A small DC motor has to be joined to the rear of a 30 mm planetary gearhead. Design the piece between them. Heights are from the motor's front face.

1. The motor has a pilot of 9.98 mm diameter, 1 mm high, and three M2 threads on a 16 mm circle at 72, 192 and 312 degrees. They take M2 x 6 screws with 3.8 mm heads, 3 mm deep.
2. The gearhead's rear face is at 13.2 mm. Its register bore is 22.4 mm, with a 22 mm thrust plate to be supported at 14.2 mm.
3. Four M2 screws at 45, 135, 225 and 315 degrees on a 26 mm circle come 6.7 mm past that face, and clamp the gearhead.
4. A 2 mm dowel at 22.5 degrees on the same circle comes 1.8 mm past it.
5. The motor's shaft, with a 5.5 mm collar, turns inside.
6. Up to 6 W of motor heat passes through.

The motor is fastened from inside and the gearhead from in front, so the natural shape is a cup: a 3 mm floor for the motor screws and a thick wall for the tie screws. I turn it from 6061 aluminium bar, which is light and conducts well. Through the 21 to 30 mm wall, 6 W over 10.2 mm costs only about 1 K.

The floor has a 10 mm bore for the pilot and three 2.4 mm holes. With M2 x 6 screws, 3 mm of floor leaves 3 mm in the motor. The 21 mm bore clears the screw heads and the collar.

At the front, a spigot of 22.38 mm stands 1 mm proud to centre the ring gear, and its end supports the thrust plate. The tie threads start 2.6 mm below the face and run to 8.8 mm, so each screw engages about 4 mm, twice its diameter. The dowel hole is 2.2 mm and only clocks the stack. The part is anodised black.

The model, in FreeCAD:

```python
"""Motor adapter."""

import math
import FreeCAD as App
import Part
from FreeCAD import Vector

GEAR_D = 30
ADAPTER_L = 13.2
SEAM = 0.15
LEAD_IN = 0.3
EDGE = 0.4
PILOT_PLAY = 0.02
SPIGOT_D = 22.4  # the gearhead's register bore
LIP_D = SPIGOT_D - PILOT_PLAY
ADAPTER_SPIGOT_L = 1
CASE_BORE, ADAPTER_FLOOR = 21, 3
TIES, TIE_CIRCLE, TIE_ANGLE = 4, 26, 45
TIE_ANGLES = [TIE_ANGLE + k * 360 / TIES for k in range(TIES)]
M2, M2_PITCH, M2_CLEAR = 2, 0.4, 2.2
TIE_THREAD = 8.8
TIE_DRILL = 9.8
DOWEL_ANGLE = 22.5
DOWEL_HOLE_L = 2.6
MOTOR_PILOT_D = 10
MOTOR_SCREWS = 3
MOTOR_SCREW_CIRCLE = 16
MOTOR_SCREW_HOLE = 2.4
MOTOR_SCREW_ANGLE = 90  # from the line of the motor's brushes, POLE_ANGLE
BRUSH_ANGLE = 90  # from the motor's terminal tabs to its brushes
TAB_ANGLE = 12
POLE_ANGLE = TAB_ANGLE + BRUSH_ANGLE


def polar(radius, angle, z=0):
    return Vector(radius * math.cos(math.radians(angle)), radius * math.sin(math.radians(angle)), z)


def rim(shape, d, z):
    """The edges of a piece that lie on the circle of diameter d about its axis, at height z."""
    circles = [e for e in shape.Edges if isinstance(e.Curve, Part.Circle)]
    return [e for e in circles if abs(2 * e.Curve.Radius - d) < 0.005 and (e.Curve.Center - Vector(0, 0, z)).Length < 0.005]


def tapped_hole(d, pitch, thread, drilled, point=0):
    """The room of a blind tapped hole below z = 0; point is the drill's angle, 0 if it is flat."""
    core = (d - pitch) / 2
    hole = Part.makeCylinder(d / 2, thread, Vector(0, 0, -thread))
    hole = hole.fuse(Part.makeCylinder(core, drilled, Vector(0, 0, -drilled)))
    if point:
        tip = core / math.tan(math.radians(point / 2))
        hole = hole.fuse(Part.makeCone(0, core, tip, Vector(0, 0, -drilled - tip)))
    return hole.removeSplitter()


adapter = Part.makeCylinder(GEAR_D / 2, ADAPTER_L)
adapter = adapter.fuse(Part.makeCylinder(LIP_D / 2, ADAPTER_L + ADAPTER_SPIGOT_L)).removeSplitter()
adapter = adapter.cut(Part.makeCylinder(MOTOR_PILOT_D / 2, ADAPTER_L + ADAPTER_SPIGOT_L))
adapter = adapter.cut(Part.makeCylinder(CASE_BORE / 2, ADAPTER_L + ADAPTER_SPIGOT_L - ADAPTER_FLOOR, Vector(0, 0, ADAPTER_FLOOR)))
adapter = adapter.makeChamfer(EDGE, rim(adapter, GEAR_D, 0))
adapter = adapter.makeChamfer(SEAM, rim(adapter, GEAR_D, ADAPTER_L))
adapter = adapter.makeChamfer(LEAD_IN, rim(adapter, MOTOR_PILOT_D, 0) + rim(adapter, LIP_D, ADAPTER_L + ADAPTER_SPIGOT_L))
for k in range(MOTOR_SCREWS):
    angle = POLE_ANGLE + MOTOR_SCREW_ANGLE + k * 360 / MOTOR_SCREWS
    adapter = adapter.cut(Part.makeCylinder(MOTOR_SCREW_HOLE / 2, ADAPTER_L, polar(MOTOR_SCREW_CIRCLE / 2, angle)))
tie_hole = tapped_hole(M2, M2_PITCH, TIE_THREAD, TIE_DRILL, 140)
for a in TIE_ANGLES:
    adapter = adapter.cut(tie_hole.translated(polar(TIE_CIRCLE / 2, a, ADAPTER_L)))
for a in (*TIE_ANGLES, DOWEL_ANGLE):
    adapter = adapter.cut(Part.makeCylinder(M2_CLEAR / 2, DOWEL_HOLE_L, polar(TIE_CIRCLE / 2, a, ADAPTER_L - DOWEL_HOLE_L)))

result = adapter
Part.show(result)
```
